The nozzle end of a flatbed laser head carries a capacitive gap sensor and must be electrically separate from the rest of the head. A flat separator lies between two aluminium blocks, one above and one below. Both are 96 wide; the upper ends 50 behind the beam axis, the lower 49. In front the lower one narrows from full width at 50 ahead to 54 wide at 66 ahead. The upper one ends 46 ahead; in front of it an aluminium window drawer, with the lower block's outline, lies 0.2 above the separator and must be kept apart from the lower block too. From the beam axis (x right, y back), it must let through a 32 mm beam and gas passage, four M4 screws at (±41, ±30), whose heads stand on insulating bushes in the lower block, two 4 mm ceramic dowels at (42, 17) and (−42, −17), and a 7 mm cable way at (28.5, −38). O-rings above and below press on it round the passage and hold nitrogen at 25 bar. The joint may be up to 1.5 thick. 800 are needed a year.

The separator must insulate, stay flat under clamped screws and give two O-rings a smooth face. Phenolic laminate does all three and comes as sheet, so each piece is only cut to outline and drilled on the mill.

I use 1 mm sheet. The separator fills the whole joint face, so the clamping load spreads widely and the blocks cannot touch at an edge.

The screw holes are 4.5 mm and the dowel holes 4.2 mm. The dowels align the blocks through the sheet without the sheet having to locate anything. The 32 mm passage matches the gas way, so no edge stands in the flow. There is no groove in the sheet: both O-rings sit in the metal, where a groove keeps its depth.

CAD program (FreeCAD, mm):

```python
"""Insulator."""

import FreeCAD as App
import Part
from FreeCAD import Vector

CENTRE = [(0, 0)]
CLEAR = {2: 2.4, 3: 3.4, 4: 4.5, 5: 5.5, 6: 6.6, 8: 9}  # ISO 273, medium
DOWEL = 4


def corners(u, v, mid=0):
    return [(s * u, mid + t * v) for t in (-1, 1) for s in (-1, 1)]


def mirrored(*points):
    """A whole outline from its right half."""
    return [*points, *[(-u, v) for u, v in reversed(points) if u]]


HALF = 48
REAR = 50
NOSE_HALF = 27
CHIN_Y = -66
CHIN_CORNER = -50
LOWER_OUTLINE = mirrored((NOSE_HALF, CHIN_Y), (HALF, CHIN_CORNER), (HALF, REAR))
INSULATOR = 1
DUCT, DUCT_D = (28.5, -38), 7  # wires
FLAT_BORE = 32
STACK_DOWELS = [(42, 17), (-42, -17)]
STACK_BOLTS_D = 4
STACK_BOLTS = corners(41, 30)

outline = [Vector(x, y, 0) for x, y in LOWER_OUTLINE]
sheet = Part.Face(Part.makePolygon([*outline, outline[0]])).extrude(Vector(0, 0, INSULATOR))
for points, d in ((CENTRE, FLAT_BORE), ([DUCT], DUCT_D), (STACK_DOWELS, DOWEL + 0.2), (STACK_BOLTS, CLEAR[STACK_BOLTS_D])):
    for x, y in points:
        sheet = sheet.cut(Part.makeCylinder(d / 2, INSULATOR + 2, Vector(x, y, -1)))

result = sheet
Part.show(result)
```
